The lever lies along the back of a finger and turns a rod's push into grip. It hangs on three cross pins of 5 mm, each held in a fork with a gap of 5.7 mm.

Datum: the first pin, X toward the fingertip, Z away from the finger.
- X = 0: the push rod's fork, up to 46 N across the lever
- X = 23: the rear finger ring, the fulcrum, 79 N
- X = 55: the front finger ring, 33 N

The rear ring swings 30° each way and has a web whose top lies 6.5 mm below its pin. Between X = 30 and 50 the finger's middle joint rises under the lever; at X = 40 keep everything above Z = −3.5.

The joints run dry, indoors, at the speed of a hand. A device has four, so make it for 160 a year.

Bending peaks at the fulcrum, 46 × 23 = 1.06 N·m, exactly where a pin hole takes material away. A plain bar 9 mm high and 5 mm thick would see about 20 MPa there. A boss of 11 mm round the hole brings that to 13 MPa, and the nominal stress along the rest of the lever stays at about 14 MPa or less. The boss sits 0.5 mm low, which still leaves 0.5 mm to the ring's web.

Over the middle joint the edge is scooped out by 1.5 mm, to Z = −3. The bending has already fallen off there.

PLA printed flat puts every layer in the plane of bending and needs no supports. The three holes are drilled to 5.3 mm in one jig, which keeps them parallel and gives the pins 0.3 mm of play. At 5 mm the lever has 0.35 mm on each side in the forks, and chamfered edges lead it in.

The model, in CadQuery:

```python
"""Lever. Origin on the pin in the push rod's fork; the rings' pins lie along X. Its chamfered edges lead it into the forks."""

import cadquery as cq

EDGE = 0.4  # broken edges and lead-ins on printed pieces
LEVER_H, LEVER_T = 9, 5
REAR_PIVOT, FRONT_PIVOT = 23, 55
BOSS_D, BOSS_DOWN, BOSS_BLEND = 11, 0.5, 2  # between the rear ring's lugs it makes up for the hole where the bending peaks
SCALLOP_FROM, SCALLOP_TO, SCALLOP_DEPTH = 30, 50, 1.5  # clears the finger's middle joint
PIVOT_HOLE = 5.3
PIN_EDGE = 0.3


def pivot_hole(width):
    """A pivot hole along Y through that width, with a lead-in at both mouths."""
    r = PIVOT_HOLE / 2
    return (
        cq.Workplane("XY")
        .polyline([
            (0, -width / 2),
            (r + PIN_EDGE, -width / 2),
            (r, -width / 2 + PIN_EDGE),
            (r, width / 2 - PIN_EDGE),
            (r + PIN_EDGE, width / 2),
            (0, width / 2),
        ])
        .close()
        .revolve(360, (0, 0, 0), (0, 1, 0))
    )


hole = pivot_hole(LEVER_T)
lever = (
    cq.Workplane("XZ", origin=(0, LEVER_T / 2, 0))
    .moveTo(FRONT_PIVOT / 2, 0)
    .slot2D(FRONT_PIVOT + LEVER_H, LEVER_H)
    .extrude(LEVER_T)
    .moveTo(REAR_PIVOT, -BOSS_DOWN)
    .circle(BOSS_D / 2)
    .extrude(LEVER_T)
    .edges("|Y")
    .filter(lambda e: abs(e.Center().x - REAR_PIVOT) < BOSS_D / 2)
    .fillet(BOSS_BLEND)
)
scallop = (
    cq.Workplane("XZ", origin=(0, LEVER_T / 2, 0))
    .moveTo(SCALLOP_FROM, -LEVER_H / 2)
    .threePointArc(
        ((SCALLOP_FROM + SCALLOP_TO) / 2, -LEVER_H / 2 + SCALLOP_DEPTH),
        (SCALLOP_TO, -LEVER_H / 2),
    )
    .close()
    .extrude(LEVER_T)
)
lever = lever.cut(scallop).faces("|Y").edges().chamfer(EDGE)
for x in (0, REAR_PIVOT, FRONT_PIVOT):
    lever = lever.cut(hole.translate((x, 0, 0)))

result = lever
```
